A fitter sets how softly a prosthetic knee's air cylinder ends its stroke, by throttling a 0.8 mm air hole in the aluminium cylinder head with a screwdriver from above. Measured up from the hole's mouth, the head has an M3 thread from 9.6 to 17.6 mm, a smooth 4 mm bore from there to its top at 24.9 mm, and an M2 set screw that enters from the side at 23.1 mm, to keep the piece from being backed out. It must hold 8 bar, stay where it is set, and allow fine setting; 400 are needed a year.

A slim taper does the metering. It grows from 0.5 to 1.8 mm over 3 mm, so it leaves the 0.8 mm hole after about 0.7 mm of lift, or 1.4 turns of the M3 thread.

The seal sits above the thread, in the smooth 4 mm bore, so the O-ring stays off the M3 thread, though it passes the side screw's hole on its way in. Its groove has a 2.25 mm root, which squeezes a 1 mm ring by 12%. That holds the air, and its drag helps to hold the setting.

Above the seal a neck of 2.6 mm, 5.8 mm long, gives the side screw room. The neck's lower shoulder meets the screw after 1 mm of lift, so the needle opens fully but can't be blown or screwed out. A 5 mm head with a 1.2 mm slot stands clear above for the screwdriver.

Brass turns cleanly to a fine point, and taper, groove and thread come from one chucking, so they are in line. Nickel plating protects it.

The model, in build123d:

```python
"""Cushion needle."""

import math
from build123d import *

Z = Vector(0, 0, 1)
RUN = 0.04
STEM_D = 4


def belt(circles):
    """The face inside a belt laid anticlockwise round circles (x, y, r); r < 0 is a hollow corner, 0 a sharp one."""
    spans, circles = [], [a for a, b in zip(circles, circles[1:] + circles[:1]) if math.dist(a, b) > 1e-6]
    for (ax, ay, ar), (bx, by, br) in zip(circles, circles[1:] + circles[:1]):
        turn = math.atan2(by - ay, bx - ax) - math.acos(max(-1, min(1, (ar - br) / math.hypot(bx - ax, by - ay))))
        out = Vector(math.cos(turn), math.sin(turn))
        spans.append((Vector(ax, ay) + out * ar, Vector(bx, by) + out * br, Vector(-out.Y, out.X)))
    edges = []
    for (start, end, way), (following, _, _) in zip(spans, spans[1:] + spans[:1]):
        if (end - start).length > 1e-5:
            edges.append(Edge.make_line(start, end))
        if (following - end).length > 1e-5:
            edges.append(Edge.make_tangent_arc(end, way, following))
    return Face(Wire(edges))


def outline(corners):
    """The face inside corners (x, y) or (x, y, radius)."""
    if sum(a[0] * b[1] - b[0] * a[1] for a, b in zip(corners, corners[1:] + corners[:1])) < 0:
        corners = corners[::-1]
    circles = []
    for before, here, after in zip(corners[-1:] + corners[:-1], corners, corners[1:] + corners[:1]):
        corner, r = Vector(*here[:2]), here[2] if len(here) > 2 else 0
        a, b = (Vector(*before[:2]) - corner).normalized(), (Vector(*after[:2]) - corner).normalized()
        centre = corner + (a + b) * (r / abs(a.cross(b).Z)) if r else corner
        circles.append((centre.X, centre.Y, math.copysign(r, b.cross(a).Z)))
    return belt(circles)


def upright(face, z0, z1, mode=Mode.ADD):
    """Extrudes a plan outline from z0 to z1."""
    extrude(Plane.XY.offset(z0) * face, z1 - z0, dir=Z, mode=mode)


def turned(profile, mode=Mode.ADD, at=Location()):
    """Revolves a half section of (diameter, z) corners about z."""
    revolve(at * Plane.XZ.location * outline([(d / 2, *rest) for d, *rest in profile]), Axis.Z.located(at), mode=mode)


def box(x0, x1, y0, y1, r=0):
    return outline([(x0, y0, r), (x1, y0, r), (x1, y1, r), (x0, y1, r)])


def groove(d, root, start, width):
    return [(d, start), (root, start), (root, start + width), (d, start + width)]


def stem_groove(middle, back_up=0.0):
    return groove(STEM_D - RUN, RING_ROOT, middle - RING_W / 2, RING_W + back_up)


RING_ROOT = 2.25
RING_W = 1.5
NEEDLE_SLOT = (1.2, 1.2)
CUSHION_L, CUSHION_THREAD, CUSHION_RING_Z, CUSHION_NECK, CUSHION_NECK_D = 29, (11, 16.7), 19.7, (21.2, 27), 2.6
CUSHION_NEEDLE = [(0, -0.6), (0.5, -0.6), (1.8, 2.4), (1.8, CUSHION_THREAD[0] - 0.6), (3, CUSHION_THREAD[0]), (3, CUSHION_THREAD[1]),
                  (2.3, CUSHION_THREAD[1]), (2.3, CUSHION_THREAD[1] + 1.5), (STEM_D - RUN, CUSHION_THREAD[1] + 1.5), *stem_groove(CUSHION_RING_Z),
                  (STEM_D - RUN, CUSHION_NECK[0]), (CUSHION_NECK_D, CUSHION_NECK[0]), (CUSHION_NECK_D, CUSHION_NECK[1]), (5, CUSHION_NECK[1]),
                  (5, CUSHION_L - 0.5), (4, CUSHION_L), (0, CUSHION_L)]
profile = CUSHION_NEEDLE
slot = NEEDLE_SLOT

top = max(z for _, z in profile)
with BuildPart() as part:
    turned(profile)
    upright(box(-10, 10, -slot[0] / 2, slot[0] / 2), top - slot[1], top, Mode.SUBTRACT)

result = part.part
```
